Each drive wheel of a tank crawler overhangs on an axle that runs in two 35 x 72 x 23 bearings, and this part carries them in the body's end plate. Taking the plate's inner face as zero and outboard as positive, the plate is 10 mm thick with an 84 mm bore and eight M6 clearance holes on a 98 mm circle: six evenly spaced from the top, and two countersunk ones level with the axle. The bearings occupy -65 to -42 and -16 to +7, with one spacer between their inner rings and one between their outer rings. A seal cover on the plate's outer face enters the bearing bore down to +7.3. A 52 mm lock nut turns just inboard of the inner bearing, and the gearbox begins at -74. The tyre loads the axle with up to 7,500 N at +59.5. Some spray gets in; 80 a year.

The overhang sets the loads. With bearing centres 49 mm apart and the tyre 64 mm beyond the outer one, the inner bearing sees 7,500 x 64 / 49 = 9.8 kN and the outer one 17.3 kN. On 72 x 23 mm of seat that is about 10 MPa, well within 6061-T6.

The housing is turned from bar. One 72 mm bore takes both bearings, and spigot and bore are cut in one chucking, so the axle runs true to the plate. The 84 mm spigot carries the radial load, and a 116 mm flange, 12 mm thick, takes the tilting moment against the plate's inner face.

A 5 mm shoulder at the inboard end stops the outer rings. Its 62 mm opening lets the lock nut turn with 5 mm to spare. Eight M6 threads go through the flange: six for the cover's long screws, and two that hold the housing by itself during assembly.

The part in CadQuery (millimetres):

```python
"""Bearing housing."""

import cadquery as cq

LEAD_IN = 0.5
SLIP = 0.04  # off the shaft, where a spigot slides into its bore
PLATE = 10
BODY_X = 500
AXLE_BEARING_D = 72
AXLE_SEAL_D = 62
BEARING_X = (425, 474)  # inboard faces
HOUSING_X, HOUSING_D, HOUSING_SPIGOT = 420, 86, 84
HOUSING_FLANGE_D = 116
HOUSING_FLANGE_T = 12
HOUSING_PCD = 98
SCREW_D = 6  # threads are plain, at the major diameter
CHAMFER = 1

# Heights measured from the piece's own origin: here the plate's inner face.
FLANGE_X = BODY_X - PLATE
bottom = HOUSING_X - FLANGE_X
seat = BEARING_X[0] - FLANGE_X
top = BODY_X - 0.5 - FLANGE_X

seal_r = AXLE_SEAL_D / 2
bearing_r = AXLE_BEARING_D / 2
body_r = HOUSING_D / 2
flange_r = HOUSING_FLANGE_D / 2
spigot_r = (HOUSING_SPIGOT - SLIP) / 2

# Half section of the turned piece about z
HOUSING_SECTION = [
    (seal_r, bottom + LEAD_IN),
    (seal_r + LEAD_IN, bottom),
    (body_r - CHAMFER, bottom),
    (body_r, bottom + CHAMFER),
    (body_r, -HOUSING_FLANGE_T),
    (flange_r - LEAD_IN, -HOUSING_FLANGE_T),
    (flange_r, -HOUSING_FLANGE_T + LEAD_IN),
    (flange_r, -LEAD_IN),
    (flange_r - LEAD_IN, 0),
    (spigot_r, 0),
    (spigot_r, top - CHAMFER),
    (spigot_r - CHAMFER, top),
    (bearing_r + CHAMFER, top),
    (bearing_r, top - CHAMFER),
    (bearing_r, seat),
    (seal_r, seat),
]

piece = (
    cq.Workplane("XZ")
    .polyline(HOUSING_SECTION)
    .close()
    .revolve(360, (0, 0, 0), (0, 1, 0))
)

# Seal cover screws, then housing screws
piece = (
    piece.copyWorkplane(cq.Workplane("XY"))
    .polarArray(HOUSING_PCD / 2, 0, 360, 6)
    .circle(SCREW_D / 2)
    .cutBlind(-HOUSING_FLANGE_T)
    .copyWorkplane(cq.Workplane("XY"))
    .polarArray(HOUSING_PCD / 2, 90, 360, 2)
    .circle(SCREW_D / 2)
    .cutBlind(-HOUSING_FLANGE_T)
)

result = piece
```
